- Closes the gear chamber on the side of a robot's wrist, and carries one of the gears.
- Datum: the first gear's axis, on the joint face. The second gear's axis is 100 mm above it.
- Housing: a flat aluminium face 130 mm wide, from 95 mm below the datum to 165 mm above, narrowing to 76 mm at the bottom. Two round chambers, 108 mm across, are centred on the gears. The face may be tapped and reamed outside them.
- First gear: runs in a bearing 25 × 37 × 7 mm that this part holds, flush with the joint face. Its hub ends 7 mm beyond the joint.
- Second gear: a free hub end, 25 mm across, also reaches 7 mm beyond the joint.
- Tooth load on the bearing: about 470 N.
- The chamber's grease must be changeable from this side. Hosed with coolant, IP67.
- 40 a year.

This lid also sets the distance between two gears, so it has to be located, not just screwed on. At 40 a year I mill it from 6061-T6 flat bar, in two set-ups, without a pattern.

It is 12 mm thick and follows the housing's outline. A 37 mm seat, 7 mm deep, takes the bearing. Behind it, and again at the second gear, a 33 mm pocket goes 8.5 mm deep. Both hubs then turn with 1.5 mm to spare, and 3.5 mm of wall keeps the water out.

Two 8 mm dowels place the cover, and the bearing with it. Their holes are blind, so they can't leak. Six M5 screws round the edge press the joint together on a film of liquid gasket, which keeps the coolant out.

Two M10 threads open into the first chamber, either side of the bearing, for grease plugs, which go in with thread sealant. The outer edge is bevelled by 3 mm, except round the upper end. That end is 4 mm thinner, which takes the bevel off and leaves a square edge, and that step begins above the second hub's pocket.

CAD program (build123d, mm):

```python
"""Wrist cover."""

from collections import namedtuple
from build123d import *

CUT = Mode.SUBTRACT
MIDDLE = ((0, 0),)
Holes = namedtuple("Holes", "face spots d depth kind sink", defaults=("plain", None))
Bearing = namedtuple("Bearing", "bore outside wide")


def level(z=0, x=0, y=0, way=1):
    """A face that looks along z."""
    return Plane((x, y, z), (1, 0, 0), (0, 0, way))


def side(x=0, y=0, z=0, way=1):
    """A face that looks along x, with z upward on it."""
    return Plane((x, y, z), (0, way, 0), (way, 0, 0))


def grid(xs, ys):
    return [(x, y) for x in xs for y in ys]


def row(count, pitch, middle=0):
    return [middle + pitch * (k - (count - 1) / 2) for k in range(count)]


def mirrored(half):
    return list(half) + [(-corner[0], *corner[1:]) for corner in reversed(half)]


def bearing_seat(number):
    """Across and deep; retaining compound keeps the outer rings from creeping."""
    return BEARINGS[number].outside + BOND, BEARINGS[number].wide


PITCH = {4: 0.7, 5: 0.8, 6: 1, 8: 1.25, 10: 1.5, 12: 1.75, 16: 2, 20: 2.5}  # ISO 261
TAP_DRILL = {4: 3.3, 5: 4.2, 6: 5, 8: 6.8, 10: 8.5, 12: 10.2, 16: 14, 20: 17.5}
CLEAR = {4: 4.5, 5: 5.5, 6: 6.6, 8: 9, 10: 11, 12: 13.5, 16: 17.5, 20: 22}  # ISO 273
BEARINGS = {"6002": Bearing(15, 32, 9), "6204": Bearing(20, 47, 14), "6805": Bearing(25, 37, 7), "6809": Bearing(45, 58, 7), "6819": Bearing(95, 120, 13),
            "6900": Bearing(10, 22, 6), "6906": Bearing(30, 47, 9), "6907": Bearing(35, 55, 10), "6909": Bearing(45, 68, 12), "6910": Bearing(50, 72, 12)}
BRIDGE_DOWEL = (16, 50)
CASE_DOWEL = (8, 20)
DOWEL_GRIP, DOWEL_PLAY = 0.025, 0.03  # one of a dowel's holes is reamed under size, the other over
BOND = 0.024
LEAD_IN = 0.5
WRIST_MODULE = 2
WHEEL_TEETH = 50
LAYSHAFT_Z = WRIST_MODULE * WHEEL_TEETH
SWING_OUT = 104
SWING_PAD = -105
SWING_OUTLINE = [(-38, -95, 22), (38, -95, 22), (65, -62, 30), (65, 165, 30), (-65, 165, 30), (-65, -62, 30)]
WRIST_COVER_BEVEL, HUB_ROOM, HUB_ROOM_DEEP = 3, 33, 8.5
COVER_FIELD, COVER_STEP = mirrored([(80, 80), (36, 124)]), 4  # the cover stands back beyond this line
WRIST_COVER = 12
WRIST_COVER_SCREWS = grid(row(2, 98), (-52, 147)) + grid(row(2, 104), [50])
BRIDGE_DOWELS = grid(row(2, 112), [110])  # these join the housing's far side to another part, not to this cover
SWING_DOWELS = [Holes(side(SWING_PAD, way=-1), BRIDGE_DOWELS, BRIDGE_DOWEL[0] - DOWEL_GRIP, 28, "reamed"),
                Holes(side(SWING_OUT), [(0, -76), (54, 65)], CASE_DOWEL[0] - DOWEL_GRIP, 14, "reamed")]
COVER_DOWELS = Holes(level(way=-1), [(x, -y) for x, y in SWING_DOWELS[1].spots], CASE_DOWEL[0] + DOWEL_PLAY, 6.5, "reamed")
COVER_DRAINS = Holes(level(WRIST_COVER), grid(row(2, 56), [0]), 10, WRIST_COVER, "tapped through")
WRIST_COVER_HOLES = [Holes(level(WRIST_COVER), WRIST_COVER_SCREWS, CLEAR[5], WRIST_COVER, sink=(10, 5))]


def outline(corners):
    """A closed outline through corners (x, y) or (x, y, radius)."""
    points = [corner[:2] for corner in corners]
    turn = sum(a[0] * b[1] - a[1] * b[0] for a, b in zip(points, points[1:] + points[:1]))
    with BuildSketch() as sketch:
        Polygon(*(points if turn > 0 else points[::-1]), align=None)
        for x, y, radius in (corner for corner in corners if len(corner) == 3):
            fillet(sketch.vertices().sort_by_distance((x, y, 0))[0], radius)
    return sketch.sketch


def prism(face, corners, start, end, mode=Mode.ADD):
    extrude(face.offset(start) * outline(corners), end - start, dir=face.z_dir, mode=mode)


def turned(face, corners, mode=Mode.ADD):
    """Revolves an outline of (radius, height) about the face's normal."""
    revolve(Plane(face.origin, face.x_dir, -face.y_dir) * outline(corners), Axis(face.origin, face.z_dir), mode=mode)


def disc(face, across, start, end, mode=Mode.ADD, at=MIDDLE):
    with BuildSketch(face.offset(start)) as sketch, Locations(*at):
        Circle(across / 2)
    extrude(sketch.sketch, end - start, dir=face.z_dir, mode=mode)


def core_depth(holes):
    """How deep the drill goes under a blind thread or a reamed seat."""
    return holes.depth + (2.5 * PITCH[holes.d] if holes.kind == "tapped" else 1)


def ream_drill(across):
    return round(across) - (0.2 if across < 13 else 0.5)


def drill(*patterns):
    for holes in patterns:
        disc(holes.face, holes.d, -holes.depth, 0, CUT, holes.spots)
        if holes.kind == "tapped":
            disc(holes.face, TAP_DRILL[holes.d], -core_depth(holes), 0, CUT, holes.spots)
        for spot in holes.spots if holes.kind == "reamed" else ():
            r, tip, floor = holes.d / 2, ream_drill(holes.d) / 2, -core_depth(holes)
            turned(Plane(holes.face.location * Pos(*spot)), [(0, 0), (r, 0), (r, floor), (tip, floor), (0, floor - 0.6 * tip)], CUT)
        if holes.sink:
            disc(holes.face, holes.sink[0], -holes.sink[1], 0, CUT, holes.spots)


def seat(face, across, depth):
    """A bore into the face, with its lead-in."""
    r = across / 2
    turned(face, [(0, -depth), (r, -depth), (r, -LEAD_IN), (r + LEAD_IN, 0), (0, 0)], CUT)


with BuildPart() as cover:
    prism(level(), SWING_OUTLINE, 0, WRIST_COVER)
    chamfer(cover.edges().group_by(Axis.Z)[-1], WRIST_COVER_BEVEL)
    prism(level(WRIST_COVER), [*COVER_FIELD, (-80, 180), (80, 180)], -COVER_STEP, 0, CUT)
    seat(level(way=-1), *bearing_seat("6805"))
    disc(level(), HUB_ROOM, 0, HUB_ROOM_DEEP, CUT, [(0, 0), (0, LAYSHAFT_Z)])
    drill(*WRIST_COVER_HOLES, COVER_DRAINS, COVER_DOWELS)

result = cover.part
```
